- The pressure tube between the warm and cold ends of a cryopump's first cooling stage. A displacer with a sliding seal runs in it.
- Datum: a shoulder in the warm flange, where the tube starts. A shoulder in the copper cold station stops it 160 mm further on.
- The flange's socket covers the first 10 mm, the station's the last 26 mm. Both are bored to suit the tube, and the joints must be helium-tight.
- Bore for the seal: 45 mm. Stroke 25 mm, 72 cycles a minute, 10,000 hours, no oil.
- Helium inside at 25 bar at most, with a factor of 2; high vacuum outside.
- The ends are at about 300 K and 80 K. The stage yields some 20 W, of which the tube may leak a quarter.
- Quantity: 300 a year.

The wall has two masters: pressure wants it thick, heat leakage wants it thin. 304L suits both, being a poor conductor that can be vacuum brazed.

I chose 48 mm drawn tube with a 1.5 mm wall. At 25 bar the hoop stress is 2.5 x 22.5 / 1.5 = 38 MPa. Brazing leaves the steel soft, with about 170 MPa yield, so the factor is 4.5.

Between the sockets 124 mm of tube is free, with a section of 219 mm². At a mean 12.5 W/mK it leaks 12.5 x 0.000219 x 220 / 0.124 = 4.9 W. A 3 mm wall would leak about twice that, half of what the stage yields.

The tube is sawn and faced to 160 mm, so that it meets both shoulders. The 45 mm bore is honed only after brazing, because the furnace can distort it and the seal needs a round, smooth wall.

The part in OpenSCAD (millimetres):

```openscad
// First cylinder.

$fn = 96;
eps = 0.01;

AXIS_Z = 86;
CASE_TOP = 44;
SPIGOT_L = 8;
THROW = 12.5;
CAM_LEAD = 30;
RISE = THROW - THROW * cos(CAM_LEAD);  // of the displacer from the warm end of its stroke; cancels out of the tube's length
PLATE_Z = AXIS_Z + CASE_TOP;
PLATE_T = 30;
BORE_1 = 45;
TUBE_1 = 48;
END_GAP = 1;
WARM_Z = PLATE_Z + PLATE_T;
WARM_SEAT = 10;
CAP_Z = WARM_Z + SPIGOT_L + END_GAP + RISE;
CAP_BAND = 10;
SEAL_1_L = 4;
LARGE_Z = CAP_Z + CAP_BAND + SEAL_1_L;
LARGE_L = 121;
ROOF_1 = round((LARGE_Z + LARGE_L + 2 * THROW - RISE + END_GAP) * 100) / 100;

length = ROOF_1 - WARM_Z - WARM_SEAT;

module ring(d, inside, length) {
    difference() {
        cylinder(d = d, h = length);
        translate([0, 0, -eps])
            cylinder(d = inside, h = length + 2 * eps);
    }
}

ring(TUBE_1, BORE_1, length);
```
